A hollow pedestal carries the power receptacle on the flat top of a motor frame, and this part seals the joint between them to IP65. From the receptacle's axis, the pedestal's foot is 44.6 mm wide, ends 23.5 mm to the rear, and runs forward to 32 mm at its corners and 35.3 mm at the middle of its bowed front. Four metal feet, 5.8 mm across at (±15.9, ±15.9), must stand on bare frame and hold the gap at 0.8 mm. Inside the joint lie a cable window, whose rear edge is 20 mm behind the axis and which is 22 mm wide, and an earth screw 21.5 mm ahead with a 9 mm washer. Grooves in the frame begin 22.5 mm to each side. The frame reaches about 120 °C and meets coolant; 6,000 a year.

Sealing a flat, bolted joint at 120 °C with coolant about calls for FKM sheet. The outline has no fine detail, so a steel-rule die cuts it.

The sheet is 1 mm thick. The pedestal's feet stop at 0.8 mm, so the squeeze is a fifth, whatever the screws' torque. The outline follows the pedestal's foot with 0.1 mm to spare. At 22.4 mm a side it still lies on flat metal, just inside the grooves.

One opening, 48.4 × 38 mm, clears everything that must touch bare metal or pass through: the four feet with 0.2 mm at the sides, the window with 0.1 mm at its rear edge, and the earth washer. What remains is a continuous frame about 3.4 mm wide at the sides and rear, and wider at the bowed front. No screw hole pierces the sealing strip.

The model, in FreeCAD:

```python
"""Pedestal gasket."""

import FreeCAD as App
import Part
from FreeCAD import Vector

POWER_AT = 120
POWER = dict(holes=31.8)
GASKET_T = 1
PILLAR, FOOT_D = 6.4, 5.8  # a foot under each screw stands on the bare frame, limits the gasket's squeeze and earths the pedestal
PEDESTAL_LIP = (22.3, 23.5, -32, -35.3)
WINDOW_AT = 133.5
WINDOW_L = 13


def round_corners(solid, r):
    upright = [e for e in solid.Edges if e.BoundBox.ZLength > GASKET_T / 2]
    return solid.makeFillet(r, upright)


def pedestal_section(half, rear, corner, nose, inset=0, r=2):
    half, rear, corner, nose = half - inset, rear - inset, corner + inset, nose + inset
    a, b = Vector(corner, -half, 0), Vector(rear, -half, 0)
    c, d = Vector(rear, half, 0), Vector(corner, half, 0)
    outline = Part.Wire([
        Part.LineSegment(a, b).toShape(),
        Part.LineSegment(b, c).toShape(),
        Part.LineSegment(c, d).toShape(),
        Part.Arc(d, Vector(nose, 0, 0), a).toShape(),
    ])
    return round_corners(Part.Face(outline).extrude(Vector(0, 0, GASKET_T)), r)


front, rear, width = PEDESTAL_LIP[2] + 3.7, WINDOW_AT - POWER_AT + WINDOW_L / 2 + 0.1, POWER["holes"] + FOOT_D + 0.4
opening = Part.makeBox(rear - front, width, GASKET_T, Vector(front, -width / 2, 0))
part = pedestal_section(*PEDESTAL_LIP, inset=-0.1, r=2.6).cut(round_corners(opening, PILLAR / 2))

result = part
Part.show(result)
```
